- Closes the rear of a small motor, holds its rear bearing, and carries a brake and a circuit board. Datum: the motor case's rear face, z backward.
- The case has a 48 mm bore and is 60 mm outside. The stator ends at z = −2.5.
- Bearing: 17 × 26 × 5 mm, from z = −1.5 to 3.5. A shim goes behind it, nominally 0.5 mm and chosen to suit at assembly, and the rotor may float 0.05 mm.
- Six M3 screws on a 54 mm circle, at 30° and every 60° from there, come from behind and clamp case and flange.
- Brake: 40 mm across, its face at z = 5.5, with three M2.5 screws on 33 mm at 60°, 180° and 300°. It holds 0.4 N m.
- Three pillars for the board, with M3 studs 5 mm long, stand on 54 mm at the same three angles.
- The motor's lead, 2.6 mm thick, comes out at 120°, 21.5 mm from the axis.
- 150 a year.

The bearing must stand in line with the motor case, so this is a turned part. Its 47.92 mm pilot enters the case by 2 mm and stops 0.5 mm short of the stator.

The floor of the 26 mm seat lies at z = 4.05. Bearing and shim end at 4.0, which leaves the 0.05 mm of float, so the shim sets the rotor's play and the depth needs no fine tolerance. A lip 1.45 mm thick closes the seat, and its 20 mm hole clears the shaft.

6061 is strong enough for threads that carry a 0.4 N m brake and a light board. The flange is 5.5 mm thick outside the pilot, just enough for the pillars' 5 mm studs. The brake's threads lie further in, where it is 7.5 mm thick.

A notch 7 mm wide runs in from the rim to 19 mm from the axis. The motor's lead is laid into it from the side, and its plug never has to pass a hole.

The part in build123d (millimetres):

```python
"""Small rear flange. The motor case's rear face, the brief's datum, lies at z = 66.5 here; z runs backward."""

import math
from types import SimpleNamespace as Sizes
from build123d import *

BOARD = 1.6
LARGE = Sizes(
    name="Large", ratio=120, speed=150, rated=118, peak=200,
    ring=11, ring_screw=4, ring_count=16, ring_dowel=(5, 10), spigot_wall=8, socket_floor=-2,
    bearing=(28, 95, 15), race=66, count=8, screw=4, outer_circle=83, outer_length=20, out_screw=8, out_circle=42, out_length=18,
    web_end=38, pilot=67, spline=85, spline_circle=75, spline_end=47, cup=62, boss=40, boss_thick=6, tie_length=60, tie_angle=22.5, dowels=(11.25, 191.25),
    ball=(30, 42, 7), shaft_seal=36, stator=68, stator_bore=44, stator_length=22, rotor_bore=32, collar=35,
    nose_seal=(24, 32, 4), gear_seat=26, land=28, flat=0.8, ring_seat=26, shaft_bore=22, tube=21, tube_bore=17, tail_ball=(20, 27, 4), bus_angle=180, lead_angle=90, brake_angle=270, wire=2.6, lead=2.2,
    brake=56, brake_hub=36, brake_circle=47, brake_screw=3, posts=(45, 135, 225, 315), encoder=42, board=86, socket_r=31, arch=7.5)
SMALL = Sizes(
    name="Small", ratio=100, speed=180, rated=22, peak=34,
    ring=8, ring_screw=3, ring_count=8, ring_dowel=(3, 8), spigot_wall=6, socket_floor=-1,
    bearing=(16, 70, 12), race=41.5, count=6, screw=3, outer_circle=57, outer_length=16, out_screw=5, out_circle=27, out_length=14,
    web_end=31, pilot=48, spline=60, spline_circle=54, spline_end=38, cup=43, boss=27, boss_thick=5, tie_length=50, tie_angle=30, dowels=(),
    ball=(17, 26, 5), shaft_seal=22, stator=48, stator_bore=29, stator_length=16, rotor_bore=19, collar=21,
    nose_seal=(14, 20, 3), gear_seat=15, land=16, flat=0.4, ring_seat=15, shaft_bore=11.8, tube=11, tube_bore=8, tail_ball=(10, 15, 3), bus_angle=225, lead_angle=120, brake_angle=272, wire=2.2, lead=2.6,
    brake=40, brake_hub=22, brake_circle=33, brake_screw=2.5, posts=(60, 180, 300), encoder=28, board=68, socket_r=23, arch=9.6)
SHIM = 0.5
END_FLOAT = 0.05
BEARING_Z = 4
POST_LENGTH = 17
ENCODER_RING = 2.5
ENCODER_HUB = 0.4
READ_HEAD = 2
AIR_GAP = 0.5
CIRCLIPS = {10: Sizes(groove=9.6, thick=1, wide=1.8), 15: Sizes(groove=14.3, thick=1, wide=2.2), 20: Sizes(groove=19, thick=1.2, wide=2.6), 26: Sizes(groove=24.9, thick=1.2, wide=3.1)}  # DIN 471
for d in (LARGE, SMALL):
    d.web_z = BEARING_Z + d.bearing[2]
    d.gear_end = d.spline_end - 2
    d.gear_z = d.web_end - 2
    d.front_ball = d.spline_end + 4
    d.stator_z = d.front_ball + d.ball[2] + 1
    d.rear_ball = d.stator_z + d.stator_length + 1
    d.case_end = d.rear_ball + 1.5
    d.brake_z = d.rear_ball + d.ball[2] + 2
    d.board_z = d.brake_z + POST_LENGTH
    d.motor_ring = d.board_z - READ_HEAD - AIR_GAP - ENCODER_RING
    d.joint_ring = d.board_z + BOARD + READ_HEAD + AIR_GAP
    d.tail_z = d.joint_ring + ENCODER_RING + ENCODER_HUB
    d.tail_clip = d.tail_z + d.tail_ball[2]
    d.tube_end = d.tail_clip + CIRCLIPS[d.tail_ball[0]].thick + 1.8
CLEARANCE = {2.5: 2.9, 3: 3.4, 4: 4.5, 5: 5.5, 6: 6.6, 8: 9, 10: 11}
ON = (Align.CENTER, Align.CENTER, Align.MIN)
Z = Vector(0, 0, 1)


def polar(r, angle):
    return r * math.cos(math.radians(angle)), r * math.sin(math.radians(angle))


def frame(origin, z_dir, x_dir=None):
    return Location(Plane(origin=origin, x_dir=x_dir, z_dir=z_dir))


def bolt_circle(d, count, z, start=0, way=1):
    """Places on a circle of diameter d, looking up (way 1) or down (way -1)."""
    return [frame((*polar(d / 2, start + 360 * k / count), z), Z * way) for k in range(count)]


def outline(points, plane=Plane.XY):
    """A sketch through points; a third number chamfers that corner, or rounds it if negative."""
    with BuildSketch(plane) as sketch:
        with BuildLine():
            Polyline(*[p[:2] for p in points], close=True)
        make_face()
        for x, y, size in (p for p in points if len(p) > 2):
            corner = sketch.vertices().sort_by_distance((x, y, 0))[0]
            chamfer(corner, size) if size > 0 else fillet(corner, -size)
    return sketch.sketch


def lathe_section(points):
    """The half section of a round piece, from (diameter, z) corners."""
    return outline([(p[0] / 2, *p[1:]) for p in points], Plane.XZ)


def rod(d, z0, z1, mode=Mode.ADD):
    with Locations((0, 0, z0)):
        Cylinder(d / 2, z1 - z0, align=ON, mode=mode)


def drilled(d, depth, above=0):
    rod(d, -depth, above, Mode.SUBTRACT)


def post_places(d, z):
    return [Pos(*polar(d.spline_circle / 2, a), z) for a in d.posts]


def tie_places(d, z):
    return bolt_circle(d.spline_circle, d.count, z, d.tie_angle)


def brake_places(d, z):
    return bolt_circle(d.brake_circle, 3, z, d.lead_angle + 60)


d = SMALL

nose, floor, pilot = d.rear_ball - 0.5, d.rear_ball + d.ball[2] + SHIM + END_FLOAT, d.stator - 0.08
with BuildPart() as flange:
    revolve(lathe_section([
        (d.ball[1], nose, 0.4), (pilot, nose, 0.4), (pilot, d.case_end), (d.spline, d.case_end, 0.3), (d.spline, d.brake_z, 0.3),
        (d.ball[0] + 3, d.brake_z), (d.ball[0] + 3, floor), (d.ball[1], floor)]), Axis.Z)
    with Locations(*tie_places(d, d.brake_z)):
        drilled(CLEARANCE[d.screw], d.brake_z - nose)
    with Locations(*post_places(d, d.brake_z)):
        drilled(3, d.brake_z - nose)
    with Locations(*brake_places(d, d.brake_z)):
        drilled(d.brake_screw, d.brake_z - nose)
    with BuildSketch(Plane.XY.offset(nose)):  # notch for the motor's leads
        with Locations(Rot(0, 0, d.lead_angle) * Pos(d.brake / 2 + 10, 0)):
            SlotOverall(22, 7)
    extrude(amount=d.brake_z - nose, mode=Mode.SUBTRACT)

result = flange.part
```
